Key for a panel switch, supplied in pairs on a ring of 0.6 mm wire: 40,000 a year, all to one code.

Datum: the seat in the plug where the key's shoulder stops; depth inward, y up from the plug's axis.

- Keyway: 2.7 wide, y = -3.9 to 3.5, each wall drawing in by 0.08 on the way to the end. At the seat its mouth is flared to 3.6 wide, y = -4.3 to 3.9. Its end is a right-angled V with its apex at 19.4, y = -1, cut off flat at 19.2.
- A V-shaped ridge, 0.6 high and 1.2 wide at its foot, runs along the left wall, seen from outside, at y = -2.2.
- The seat lies in a recess 3.8 wide, y = -4.9 to 6.3, and 0.6 deep.
- Five tumblers, 1.2 thick, at depths 4.2, 7.0, 9.8, 12.6 and 15.4. They need the key's edge at y = 2.5, 1, 2.5, 1 and 2.5, and must ride over it easily both ways. Those at 2.5 can't rise any higher as the key passes.

Turning takes up to 0.6 N m; people will force it to 2 N m. Pockets, wet hands.

Pockets and wet hands want a metal that neither rusts nor needs plating: nickel silver, 2.2 thick. With one code for all, a single die blanks outline, cuts and ring hole together. Only the side groove is milled.

The blade runs from y = -3.8 to 3.3. Past the first tumbler no part of its edge stands above 2.5, so the tumblers that can't rise higher let it through. Ramps between the cuts slope at 41 degrees, so tumblers climb them both ways. The low cuts have flats of 1.3 for the 1.2 tumblers. The rounded point sits at depth 18.9, 0.3 short of the keyway's end, so the shoulder stops the key. The flared mouth leaves the shoulder a flat 0.4 high to land on above the blade, and only a line below it: enough for a push by hand. The blade's lower corner clears the V by only about 0.03, so the keyway must not come out short.

A V-groove 0.8 deep clears the ridge and runs out in the bow. At the shoulder, groove included, the blade's torsion constant is about 18 mm⁴: 2000 x 2.2 / 18 = 240 MPa at 2 N m. That calls for hard strip and a test. The bow is 19.4 wide, for two fingers, with a 5 mm hole for the ring.

CAD program (FreeCAD, mm):

```python
"""Key. x runs from the shoulder toward the bow, so depths in the plug are negative x; the grooved face is at +z."""

import math

import FreeCAD as App
import Part
from FreeCAD import Vector

KEYWAY_L = 19.2
KEY_T, KEY_BACK, KEY_TOP, KEY_HOLE_X, KEY_HOLE_D = 2.2, -3.8, 3.3, 19.8, 5
HIGH, LOW, FIRST_CUT, CUT_PITCH = 2.5, 1, -4.2, 2.8
CODE = (HIGH, LOW, HIGH, LOW, HIGH)
CUT_X = [FIRST_CUT - CUT_PITCH * i for i in range(len(CODE))]
CUT_FLAT = {HIGH: 0.8, LOW: 1.3}
GROOVE_Y, GROOVE_DEPTH, GROOVE_END, GROOVE_RUNOUT = -2.2, 0.8, 0.5, 3.3
KEY_POINT = (-19.1, -1, 0.6)
KEY_BOW = [(0, 4.8, 0.5), (6.4, 4.8, 0.3), (8.6, 9.7, 1), (22.4, 9.7, 1)]
KEY_BLANK = [(0, KEY_TOP, 0), *KEY_BOW, (24.9, 0, 2), *[(x, -y, r) for x, y, r in KEY_BOW[::-1]],
             (0, KEY_BACK, 0), (-16.6, KEY_BACK, 1), KEY_POINT, (-14.8, KEY_TOP, 1)]
KEY_CUTS = [(-2.6, KEY_TOP), (-3.5, HIGH), *[(x + side * CUT_FLAT[y] / 2, y) for x, y in zip(CUT_X, CODE) for side in (1, -1)][1:-1], (-17, HIGH)]


def outline(corners, z):
    """Sketches a polygon with rounded corners."""
    points = [Vector(x, y, z) for x, y, r in corners]
    bends = []
    for i, p in enumerate(points):
        r = corners[i][2]
        to_last = (points[i - 1] - p).normalize()
        to_next = (points[(i + 1) % len(points)] - p).normalize()
        half = to_last.getAngle(to_next) / 2
        setback = r / math.tan(half)
        middle = p + (to_last + to_next).normalize() * (r / math.sin(half) - r)
        bends.append((p + to_last * setback, middle, p + to_next * setback))
    edges = []
    for i, (start, middle, end) in enumerate(bends):
        edges.append(Part.LineSegment(bends[i - 1][2], start).toShape())
        if corners[i][2] > 0:
            edges.append(Part.Arc(start, middle, end).toShape())
    return Part.Face(Part.Wire(edges))


key = outline(KEY_BLANK, -KEY_T / 2).extrude(Vector(0, 0, KEY_T))
cuts = [Vector(x, y, -KEY_T / 2) for x, y in [*KEY_CUTS, (KEY_CUTS[-1][0], KEY_TOP), KEY_CUTS[0]]]
key = key.cut(Part.Face(Part.makePolygon(cuts)).extrude(Vector(0, 0, KEY_T)))
key = key.cut(Part.makeCylinder(KEY_HOLE_D / 2, KEY_T, Vector(KEY_HOLE_X, 0, -KEY_T / 2)))

bottom = Vector(GROOVE_END, GROOVE_Y, KEY_T / 2 - GROOVE_DEPTH)
right = Vector(GROOVE_END, GROOVE_Y + GROOVE_DEPTH, KEY_T / 2)
left = Vector(GROOVE_END, GROOVE_Y - GROOVE_DEPTH, KEY_T / 2)
tip = Vector(GROOVE_END + GROOVE_RUNOUT, GROOVE_Y, KEY_T / 2)
vee = Part.Face(Part.makePolygon([bottom, right, left, bottom]))
key = key.cut(vee.extrude(Vector(-KEYWAY_L - 1, 0, 0)))
triangles = [(left, right, bottom), (bottom, right, tip), (right, left, tip), (left, bottom, tip)]
runout = Part.makeShell([Part.Face(Part.makePolygon([a, b, c, a])) for a, b, c in triangles])
key = key.cut(Part.makeSolid(runout))

result = key.removeSplitter()
Part.show(result)
```
